- One of four legs of a 68 kg spraying drone, splayed outward by 14 degrees.
- Distances run up the leg from the skid's axis, in mm.
- 0: the skid, a 20 mm tube, crosses here.
- Up to 68: the foot fitting, with a socket that widens from 20.1 mm at its inner end to 21.2 mm at its mouth, and an M4 bolt at 46, square to the skid.
- 201 to 265: a clamp for the cross tie grips a 20 mm diameter. Its M4 bolt lies at 233 and runs fore and aft.
- From 601: a 20.1 mm socket on the body, with an M4 bolt at 624, fore and aft. The body's underside crosses the axis at 661.
- Hard landing at 2 g: 335 N upward at each foot, with 170 N of drag from any side. A leg may bend before the body cracks.
- Mud, chemicals, hosing. 4,000 a year.

Both sockets and the clamp ask for 20 mm outside, which leaves wall, length and alloy. I take 6061-T6 tube with a 1.5 mm wall, sawn to 639 mm and anodised. It weighs 150 g.

With drag from ahead, foot and body both hold the leg's ends. The free length is 533 mm, so the bending at each end is 170 N x 533 / 2 = 45 N m. Over 375 mm³ that is 120 MPa, less than half of the 276 MPa yield. The foot's socket widens towards its mouth, so the leg rocks by up to 0.012 rad before it is held there. That shifts 69,000 MPa x 3,750 mm⁴ x 0.012 / 533 mm = 6 N m to the body's end, which then bears 51 N m, or 136 MPa. The foot's hold is needed: with its bolt as a mere hinge, the foot would sway by 37 mm, and the body's end would bear at least 170 N x 555 mm + 335 N x 37 mm = 107 N m, or 285 MPa, past the yield. Drag from the side is worse: I estimate that the leg then just reaches its yield, to be settled by a drop test. A 1 mm wall would raise the bending stresses by 39 %, so I don't go thinner.

The tube starts at 11 mm, 1 mm clear of the skid, and ends at 650 mm, below the body. Three 4.2 mm holes take the bolts. They are drilled in one jig, because the lowest is square to the other two.

CAD program (FreeCAD, mm):

```python
"""Leg, upright on z = 0: its lower end, 11 mm up the leg from the skid's axis. X points forward."""

import FreeCAD as App
import Part
from FreeCAD import Vector

LEG_D = 20
LEG_WALL = 1.5
LEG_FROM = 11
LEG_TO = 650
TIE_AT = 233
SKID_TEE = (38, 68, 0, 46)  # half run, branch, its angle, its bolt
LEG_BOLT = 624


def rod(d, start, end):
    """A cylinder between two points."""
    return Part.makeCylinder(d / 2, (end - start).Length, start, end - start)


def tube(d, bore, length):
    return Part.makeCylinder(d / 2, length).cut(Part.makeCylinder(bore / 2, length))


LEG_HOLES = [(SKID_TEE[3] - LEG_FROM, (0, 1, 0)), (TIE_AT - LEG_FROM, (1, 0, 0)), (LEG_BOLT - LEG_FROM, (1, 0, 0))]
length = LEG_TO - LEG_FROM
holes = LEG_HOLES

piece = tube(LEG_D, LEG_D - 2 * LEG_WALL, length)
piece = piece.cut([rod(4.2, Vector(0, 0, z) - Vector(*along) * LEG_D, Vector(0, 0, z) + Vector(*along) * LEG_D) for z, along in holes])

result = piece.removeSplitter()
Part.show(result)
```
